- Insulates a live stud from an earthed tank plate and carries it; rain above, hot oil below. Datum: where the terminal's collar lands.
- Terminal: collar 45 mm across, with a gasket inside its rim; key 12.5 wide on one side, reaching 36.5 from the axis, underside 1.8 above datum.
- Stud: 19.05 mm. A 45 mm board ring and steel washer, 4.5 thick together, press upward 78.5 below datum with 8.5 kN.
- Plate: outer face 31.8 below datum, 2 to 4 thick, hole 71.2, tab R5.5 centred on its edge on the key's side. Gasket 92.5 x 70, squeezed to 2.8.
- Nut below the plate: eight struts, 42 to 65 degrees steep, tips 8 to 17 below it on a 62 mm right-hand helix of pitch 10; 6 kN.
- Cables: 1,000 N sideways, 97.5 above datum.
- 1.2 kV; 30 mm outside surface path.
- Its maker holds sizes only to 3% either way.
- 20,000 a year.

Voltage, rain and hot oil suit glazed porcelain. It is turned from a pugged blank, with thread, notch and groove cut green, then glazed and fired. Only the two gasket seats need to be true, so only they are ground, by 0.5 mm.

Scatter sets the fits. The 69 mm neck grows to 71.07 at worst and still enters the 71.2 hole. The R6.5 groove clears the R5.5 tab. The bore is 22 for a 19.05 stud.

The thread is coarse and round, crest 66 on a 58 core, so tips on 62 mm reach 2 mm inside the crest. Its load flank lies 35 degrees from the plate's plane, square to the middle struts. The other flank, at 45 degrees, buttresses the crest.

The notch is 17 wide for the 12.5 key, and its floor falls 8 degrees outward so that rain drains. Under the flange, a ring groove between two lands gives the squeezed rubber somewhere to go.

Side pull on a piece fired small remains the weak case, to be type-tested.

CAD program (CadQuery, mm):

```python
"""Insulator. Z points up from its top face, which lies 9 mm above the brief's datum; the key's side is +x."""

import cadquery as cq
from math import cos, hypot, radians, sin, tan

HEAD_D, HEAD_H, HEAD_R = 79, 24, 3
FLANGE_D, FLANGE_TOP, FLANGE_SEAT = 92, 30, 38
SHANK_D, SHANK_TOP, INSULATOR_L, EDGE_R = 55, 71, 92, 1
RECESS_D, NOTCH_W, NOTCH_EDGE_R = 50, 17, 0.8
NOTCH_FALL = 8  # the notch's floor falls away from the terminal seat and drains it
RECESS_DEPTH, FLOOR_R, BORE_D = 8.5, 2, 22
SEAT_D, SEAT_DEPTH = 46, 9  # the sunk terminal seat centres the collar
END_SEAT_D, END_SEAT_DEPTH = 47, 4.5  # takes board ring and steel washer, and centres the stud
RING_D, RING_W = 83, 4  # ring groove in the flange seat: the gasket swells into it and is keyed
UNDERCUT, FLANGE_STOCK = 2, 0.5  # the undercut round the neck gives room to the gasket and the wheel
TANK_HOLE_D, GROOVE_R = 71.2, 6.5
NECK_D, NECK_END = 69, 44
CREST_D, CORE_D, PITCH = 66, 58, 10  # mounting thread, whose core runs on as a pilot
CREST_R, ROOT_R, FLANK = 1.2, 2.5, 35  # the flank stands square to the nut's middle struts
BACK_FLANK, BACK_R = 45, 2  # the unloaded flank buttresses the crest
THREAD_START, THREAD_TURNS, THREAD_GAP = 65.5, 2, 4  # the turns part by this angle under the groove
RUN_OUT_R = 12  # each turn runs out into the core on this radius round the tab
COLLAR_D = 45


def thread_turn():
    """One right-hand turn of the porcelain's round buttress thread, from the groove on +x round to it."""
    root = CORE_D / 2 - 0.1
    flanks = []
    for angle, radius, side in ((FLANK, ROOT_R, 1), (BACK_FLANK, BACK_R, -1)):
        a, half_blend = radians(angle), radians(90 - angle) / 2
        run = CREST_D / 2 - root - (CREST_R + radius) * (1 - sin(a))
        x, z = CREST_D / 2 - CREST_R * (1 - sin(a)), CREST_R * cos(a)
        foot = z + run * tan(a)
        end = foot + radius * cos(a)
        flanks.append((
            (x, side * z),
            (x - run, side * foot),
            (root + radius * (1 - cos(half_blend)), side * (end - radius * sin(half_blend))),
            (root, side * end),
        ))
    front, back = flanks

    height = PITCH * (1 - THREAD_GAP / 360)
    half = cq.Wire.makeHelix(PITCH, height / 2, CORE_D / 2)
    other_half = half.moved(cq.Location((0, 0, height / 2), (0, 0, 1), 180 - THREAD_GAP / 2))
    path = cq.Wire.assembleEdges(half.Edges() + other_half.Edges())

    run_out = (
        cq.Workplane("XY")
        .center(root - 0.2 + RUN_OUT_R, 0)
        .circle(RUN_OUT_R)
        .extrude(2 * PITCH, both=True)
    )
    return (
        cq.Workplane("XZ")
        .moveTo(root - 2 * ROOT_R, 0)
        .lineTo(*back[3])
        .threePointArc(back[2], back[1])
        .lineTo(*back[0])
        .threePointArc((CREST_D / 2, 0), front[0])
        .lineTo(*front[1])
        .threePointArc(front[2], front[3])
        .close()
        .sweep(cq.Workplane(obj=path), isFrenet=True, transition="transformed")
        .rotate((0, 0, 0), (0, 0, 1), THREAD_GAP / 2)
        .translate((0, 0, PITCH * THREAD_GAP / 720))
        .cut(run_out)
        .faces("%CYLINDER")
        .edges()
        .filter(lambda e: hypot(e.Center().x, e.Center().y) > root)
        .fillet(EDGE_R)
    )


def rounded_section(points, radii):
    """Closed outline on XZ through the points, each corner rounded to its radius."""
    corners = [cq.Vector(*p) for p in points]
    section = cq.Workplane("XZ")
    for i, (corner, radius) in enumerate(zip(corners, radii)):
        back = (corners[i - 1] - corner).normalized()
        ahead = (corners[(i + 1) % len(corners)] - corner).normalized()
        half = back.getAngle(ahead) / 2
        start = corner + back * (radius / tan(half))
        middle = corner + (back + ahead).normalized() * (radius / sin(half) - radius)
        end = corner + ahead * (radius / tan(half))
        section = section.lineTo(start.x, start.y) if i else section.moveTo(start.x, start.y)
        section = section.threePointArc((middle.x, middle.y), (end.x, end.y))
    return section.close()


def fired_insulator():
    """The porcelain as it leaves the kiln."""
    seat, end = -FLANGE_SEAT - FLANGE_STOCK, -INSULATOR_L
    bore, core, neck = BORE_D / 2, CORE_D / 2, NECK_D / 2
    turn = thread_turn()
    points = [
        (RECESS_D / 2, 0), (RECESS_D / 2, -RECESS_DEPTH), (bore, -RECESS_DEPTH),
        (bore, end + END_SEAT_DEPTH), (END_SEAT_D / 2, end + END_SEAT_DEPTH), (END_SEAT_D / 2, end),
        (SHANK_D / 2, end), (SHANK_D / 2, SHANK_D / 2 - core - SHANK_TOP),
        (core, -SHANK_TOP), (core, (core - neck) * tan(radians(FLANK)) - NECK_END), (neck, -NECK_END),
        (neck, seat + UNDERCUT), (neck + UNDERCUT, seat + UNDERCUT), (neck + 2 * UNDERCUT, seat),
        ((RING_D - RING_W) / 2, seat), (RING_D / 2, seat + RING_W / 2), ((RING_D + RING_W) / 2, seat),
        (FLANGE_D / 2, seat), (FLANGE_D / 2, -FLANGE_TOP), (HEAD_D / 2, -HEAD_H), (HEAD_D / 2, 0),
    ]
    radii = [EDGE_R, FLOOR_R, FLOOR_R] + [EDGE_R] * (len(points) - 4) + [HEAD_R]
    insulator = rounded_section(points, radii).revolve(360, (0, 0, 0), (0, 1, 0))

    # Notch for the terminal's key; its floor meets the terminal seat at the collar's edge
    notch_section = (
        cq.Sketch()
        .rect(NOTCH_W, 2 * SEAT_DEPTH - COLLAR_D * tan(radians(NOTCH_FALL)))
        .vertices()
        .fillet(EDGE_R)
        .reset()
    )
    notch = (
        cq.Workplane("YZ")
        .transformed(rotate=(NOTCH_FALL, 0, 0))
        .placeSketch(notch_section)
        .extrude(HEAD_D)
    )
    # The notch's rim, without the edges that run along its floor and sides
    rim = cq.selectors.BoxSelector(
        (bore + FLOOR_R, -NOTCH_W, -2 * SEAT_DEPTH), (HEAD_D, NOTCH_W, 1), boundingbox=True
    ) - cq.selectors.ParallelDirSelector(notch.plane.zDir)
    insulator = insulator.cut(notch).edges(rim).fillet(NOTCH_EDGE_R)

    # Groove for the tank's tab, right up to the flange
    groove = (
        cq.Workplane("XY", origin=(0, 0, seat))
        .center(TANK_HOLE_D / 2, 0)
        .circle(GROOVE_R)
        .extrude(end - seat)
    )
    insulator = (
        insulator.cut(groove)
        .edges("|Z")
        .edges(cq.selectors.BoxSelector((core + EDGE_R, -GROOVE_R, end), (neck, GROOVE_R, seat)))
        .fillet(EDGE_R)
    )

    # The last turn runs out into the neck, where no strut bears, without its root radius
    thread = (
        cq.Workplane("XY")
        .pushPoints([(0, 0, n * PITCH - THREAD_START) for n in range(THREAD_TURNS)])
        .eachpoint(lambda loc: turn.val().moved(loc))
    )
    return insulator.union(thread)


fired = fired_insulator()
# The two ground seats
terminal_seat = cq.Workplane("XY").circle(SEAT_D / 2).extrude(-SEAT_DEPTH)
flange_seat = (
    cq.Workplane("XY", origin=(0, 0, -FLANGE_SEAT))
    .circle(FLANGE_D)
    .circle(NECK_D / 2 + UNDERCUT)
    .extrude(-UNDERCUT)
)

result = fired.cut(terminal_seat).cut(flange_seat)
```
